The key-driven pinions of a lathe chuck each need an outer bearing that can be put in after the pinion, from the rim. Distances (mm) are along the pinion's axis from the spindle.

- Pinion journal: 16.96 diameter, from 48.4 to 60.5. Radial load 4.2 kN, slow turning by hand.
- Pinion shoulder: at 48.4, moving in to 48.3; pushes outward with 0.74 kN. It must keep at least 0.2 of end play.
- Housing: bore 26, split lengthwise into two halves that are screwed together; the bearing must not shift in it under load.
- Retainer: a half ring, bore 23, outside 30, 2 thick, lying in a housing groove from 51.9 to 54.1.
- Must not stand out past the journal's end.
- Grease, some chips at the outer end.
- 9,000 a year, three to a chuck.

The outside is 26.02 mm, 0.02 mm over its seat, so the two housing halves clamp it when they are screwed together. An even wall of 4.5 mm carries that squeeze, and the 17 mm bore leaves 0.04 mm round the journal, so a slight closing does not bind it. The bearing pressure is low: 4.2 kN / (17 x 11 mm) = 22 MPa.

It is 11.8 mm long, from 48.7 to 60.5 mm, flush with the journal's end. Pushed in against its retainer it moves 0.2 mm, to 48.5 mm, and the pinion still has its 0.2 mm of end play.

A groove 2.2 mm wide and 22.5 mm across takes the half ring and leaves 2.75 mm of wall. Turning from 100Cr6 tube wastes little at 9,000 a year. The steel hardens right through, so bore, outside and thrust face can all be ground hard.

The part in OpenSCAD (millimetres):

```openscad
// Sleeve. z = 0 is its inner end, SLEEVE_AT from the spindle's axis; z runs outward along the pinion.

$fn = 96;

EDGE = 0.4;
PINION_FLOAT = 0.2;
PINION_END = 60.5;
HEEL_AT = 48.4;
JOURNAL_D = 17;
LOCK_AT = 52;
LOCK_T = 2;
LOCK_BORE = 23;
LOCK_PLAY = 0.2;
LOCK_GAP = 0.25;
SLEEVE_D = 26;
SLEEVE_AT = HEEL_AT + PINION_FLOAT / 2 + LOCK_PLAY;
SLEEVE_CHAMFER = 1.5;
NIP = 0.02;  // the sleeves are this much over their seats, so that the body screws clamp them

module sleeve_profile() {
    bore = JOURNAL_D / 2;
    rim = (SLEEVE_D + NIP) / 2;
    length = PINION_END - SLEEVE_AT;

    difference() {
        polygon([
            [bore + EDGE, 0],
            [rim - EDGE, 0],
            [rim, EDGE],
            [rim, length - SLEEVE_CHAMFER],
            [rim - SLEEVE_CHAMFER, length],
            [bore + EDGE, length],
            [bore, length - EDGE],
            [bore, EDGE]
        ]);
        // groove for the half ring
        translate([LOCK_BORE / 2 - LOCK_GAP, LOCK_AT - SLEEVE_AT - LOCK_PLAY / 2])
            square([SLEEVE_D, LOCK_T + LOCK_PLAY]);
    }
}

module sleeve() {
    rotate_extrude()
        sleeve_profile();
}

sleeve();
```
